Background: a ball screw's two thrust bearings sit in a block and must be held there axially. 300 pieces a year; dry indoor use.

Requirements, from the block's outer face as datum, in mm:
- The block is bored 26. The outer ring starts 5 below the face, and its land runs from 20.6 to 26 diameter. Each of the two rings may be 0.12 narrow.
- The block has four M3 threads on a 32 circle, at 45° to the upright.
- A locknut, 19 over its corners, turns on the screw from 0.5 to 8.5 outside the face.
- A motor housing with a 38.1 bore slides over the part up to the face and needs centring on the screw.
- A stalled motor pushes the bearings outward with 1,470 N.

Everything here is round and shares one axis, so I turn it from 6061-T6 bar and drill four holes.

The spigot is 25.94 in diameter, 0.06 under the bore, and 5.4 long. It touches the ring while the flange still stands 0.4 off the block. Two narrow rings use up 0.24 of that, so the screws always clamp the bearings and never just the flange. The 21 bore presses only on the outer ring's land and leaves 1 all round the locknut.

The flange is 38 across, which centres the motor housing in its 38.1 bore. It is 4 thick. At stall each screw takes 1,470 / 4 ≈ 370 N, or about 73 MPa in an M3 thread. Chamfers of 0.5 lead the spigot into the block and the housing over the rim.

The part in build123d (millimetres):

```python
"""Bearing cap."""

import math
from collections import namedtuple
from functools import cache
from build123d import *

EDGE = 0.5  # edge chamfers and lead-ins
DOWEL_LEAD = 0.3
DOWEL_SLOT_RUN, DOWEL_SLOT_OVER = 1, 0.02  # the second slip hole of a pair is milled so much longer and wider, and takes up the error of their pitch
THRUST_D = 26
CLAMP_GAP = 0.4  # under a cap or hub that clamps a bearing, whose rings may each be 0.12 narrow
CAP_D, CAP_T, THRUST_IN, CAP_BORE, CAP_PCD = 38, 4, 5, 21, 32
CAP_SPIGOT = THRUST_IN + CLAMP_GAP
SPIGOT_PLAY = 0.06
CLEARANCE = {2.5: 2.9, 3: 3.4, 4: 4.5, 5: 5.5, 6: 6.6}
SEAT_D = {3: 6, 4: 7.5, 5: 9.5, 6: 11}
SINK = {3: 3.5, 4: 5, 5: 5.5, 6: 6.5}
REAM_STOCK, REAM_ROOM = 0.2, 1  # a reamed hole is drilled so much smaller and deeper
Z = Vector(0, 0, 1)
Holes = namedtuple("Holes", "note at way d depth through tap thread seat_d seat sink ream slotted", defaults=(False, 0, 0, 0, 0, 0, False, False))


def bolt_holes(note, size, at, way, depth, seat=None):
    """Clearance holes, counterbored for cap screws."""
    return Holes(note, at, way, CLEARANCE[size], depth, True, seat_d=SEAT_D[size], seat=SINK[size] if seat is None else seat)


def dowel_slot(holes, lead=0):
    """The second of two slip holes, drawn out along the line that joins them."""
    first, second = map(Vector, holes.at)
    with BuildSketch(Plane(second, x_dir=second - first, z_dir=holes.way), mode=Mode.PRIVATE) as slot:
        SlotCenterToCenter(DOWEL_SLOT_RUN, holes.d + DOWEL_SLOT_OVER + 2 * lead)
    return slot.sketch


def drill(*patterns):
    """Cuts hole patterns from the part that is being built."""
    for h in patterns:
        steps = [(d / 2, -deep) for d, deep in ((h.seat_d, h.seat), (h.tap, h.thread), (h.d, h.depth * (h.depth > h.thread))) if deep]
        if h.ream and not h.through:
            steps.append(((h.d - REAM_STOCK) / 2, -h.depth - REAM_ROOM))
        outline, z = [(0, 0)], 0
        for r, floor in steps:
            outline, z = outline + [(r, z), (r, floor)], floor
        if h.sink:
            outline[1:2] = [(h.sink / 2, 0), (h.d / 2, (h.d - h.sink) / 2)]
        tool = Solid.revolve(Face(Wire.make_polygon([(r, 0, at) for r, at in outline + [(0, z)]])), 360, Axis.Z)
        with Locations(*[Plane(p, z_dir=-h.way) for p in h.at]):
            add(tool, mode=Mode.SUBTRACT)
        if h.slotted:
            extrude(dowel_slot(h), h.depth, mode=Mode.SUBTRACT)
            extrude(dowel_slot(h, DOWEL_LEAD), DOWEL_LEAD, taper=45, mode=Mode.SUBTRACT)


def turned(*outline):
    """A half section of (diameter, z) corners; a third number chamfers that corner."""
    corners, points = [Vector(p[0] / 2, p[1]) for p in outline], []
    for k, (p, c) in enumerate(zip(outline, corners)):
        beside = corners[k - 1], corners[(k + 1) % len(corners)]
        points += [c + (n - c).normalized() * p[2] for n in beside] if len(p) > 2 else [c]
    with BuildSketch(Plane.XZ, mode=Mode.PRIVATE) as section:
        with BuildLine():
            Polyline(*points, close=True)
        make_face()
    return section.sketch


def ring(d, angles, z):
    return [(d / 2 * math.cos(math.radians(a)), d / 2 * math.sin(math.radians(a)), z) for a in angles]


CAP_ANGLES = range(45, 360, 90)
CAP_HOLES = bolt_holes("cap screws", 3, ring(CAP_PCD, CAP_ANGLES, -CAP_T), Z, CAP_T, 0)


@cache
def make_bearing_cap():
    """Clamps the outer rings of the thrust pair; its rim centres the motor housing.

    z runs into the block from the flange's inner face, which stands 0.4 outside the block's face.
    """
    spigot_d = THRUST_D - SPIGOT_PLAY
    with BuildPart() as cap:
        revolve(turned((CAP_BORE, -CAP_T), (CAP_D, -CAP_T, EDGE), (CAP_D, 0), (spigot_d, 0), (spigot_d, CAP_SPIGOT, EDGE), (CAP_BORE, CAP_SPIGOT)))
        drill(CAP_HOLES)
    return cap.part


result = make_bearing_cap()
```
